The camera lift of a pipe crawler is held by a bar that two stays push along the inside of a folded steel link, and that an operator clamps there by hand. Taking the stays' pin axis as datum, the link's web lies 11 mm above it and is 2 mm thick; two knobs with M4 studs, reaching 8 mm below the web, come through slots 9 mm behind the axis and 21 mm to each side. The stays turn on 6 mm pivot screws with M5 ends and run 29.1 mm from the centre plane, a 7 mm cable must pass under the bar's middle, each stay pushes with up to 110 N in a jerk, and the bar travels 66 mm in wet grit; 200 a year.

This bar is a clamp, a pivot block and a bridge over the cable. I mill it from 6061-T6 and anodise it black.

It is 57 mm wide, which leaves 0.6 mm to each stay, and 21 mm long, enough to hold the pivots and the studs 9 mm behind them. A passage 29 mm wide and 9 high runs under the middle for the cable and leaves a 7 mm bridge. The two legs are 14 mm wide, so the M5 holes stay blind.

Each M5 hole begins with a 6 mm counterbore, 2.5 mm deep. The screw's shoulder sits in it, so the thread takes no bending.

Wet metal grips poorly, so a rubber washer lies round each stud in a recess 0.8 mm deep and stands 0.2 proud. A jerk of 110 N a side needs about 220 N of clamp per knob at a friction of 0.5, within reach of a hand-tightened M4. The grip is still to be tested.

The part in build123d (millimetres):

```python
"""Slider. The bar that the stays push along the channel; the knobs clamp its rubber washers to the web."""

from functools import cache
from build123d import *

BOTH = (-1, 1)
UP = (0, 0, 1)
PITCH = {1.6: 0.35, 2: 0.4, 2.5: 0.45, 3: 0.5, 4: 0.7, 5: 0.8, 6: 1, 8: 1.25}  # ISO 261 coarse
STEP_Y = 28.5
SHEET_T = 2
PIVOT_D = 6
PIVOT_THREAD = 5
PIVOT_REACH = 7
WEB_H = 13
WEB_NOTCH = (25, 113)
SLIDER_X = (-15, 6)
SLIDER_DROP = 5
SLIDER_SUNK, GRIP_WASHER, GRIP_SUNK = 2.5, (4.3, 10, 1), 0.8  # of the screws' shoulders and the friction washers in the slider
KNOB_Y = 21
KNOB_BACK = 9
KNOB_THREAD = 4


def section(*corners):
    """The half section of a turned piece, from corners (diameter, z) or (diameter, z, chamfer)."""
    spots, points = [Vector(c[0] / 2, c[1]) for c in corners], []
    for k, (corner, spot) in enumerate(zip(corners, spots)):
        beside = (spots[k - 1], spots[(k + 1) % len(spots)])
        points += [spot + (other - spot).normalized() * corner[2] for other in beside] if len(corner) > 2 else [spot]
    with BuildSketch(Plane.XZ) as half:
        Polygon(*points, align=None)
    return half.sketch


@cache
def cutter(*corners):
    """What a hole takes out: corners (diameter, depth) from its mouth to its floor."""
    with BuildPart() as tool:
        revolve(section((0, 0), *[(d, -depth) for d, depth in corners], (0, -corners[-1][1])), Axis.Z)
    return tool.part


def plain(d, depth):
    return cutter((d, 0), (d, depth))


def tapped(d, depth):
    """A blind thread, drilled two pitches deeper."""
    return cutter((d, 0), (d, depth), (d - PITCH[d], depth), (d - PITCH[d], depth + 2 * PITCH[d]))


def holes(tool, facing, points):
    """Sinks a hole feature into a face that looks toward facing, at each point."""
    with Locations(*[Plane(origin=p, z_dir=facing) for p in points]):
        add(tool, mode=Mode.SUBTRACT)


top, end = WEB_H - SHEET_T, STEP_Y
with BuildPart() as slider:
    with BuildSketch(Plane.XY.offset(-SLIDER_DROP)) as outline:
        with Locations((-sum(SLIDER_X) / 2, 0)):
            Rectangle(SLIDER_X[1] - SLIDER_X[0], 2 * end)
        chamfer(outline.vertices(), 1)
    extrude(amount=top + SLIDER_DROP)
    with Locations((0, 0, -SLIDER_DROP)):
        Box(4 * SLIDER_X[1] + 10, WEB_NOTCH[0] + 4, SLIDER_DROP + 4, align=(Align.CENTER, Align.CENTER, Align.MIN), mode=Mode.SUBTRACT)  # way for the head cable
    for s in BOTH:
        holes(plain(GRIP_WASHER[1] + 0.5, GRIP_SUNK), UP, [(KNOB_BACK, s * KNOB_Y, top)])
        holes(tapped(KNOB_THREAD, 10), UP, [(KNOB_BACK, s * KNOB_Y, top)])
        holes(plain(PIVOT_D, SLIDER_SUNK), (0, s, 0), [(0, s * end, 0)])
        holes(tapped(PIVOT_THREAD, PIVOT_REACH + 1.2), (0, s, 0), [(0, s * (end - SLIDER_SUNK), 0)])

result = slider.part
```
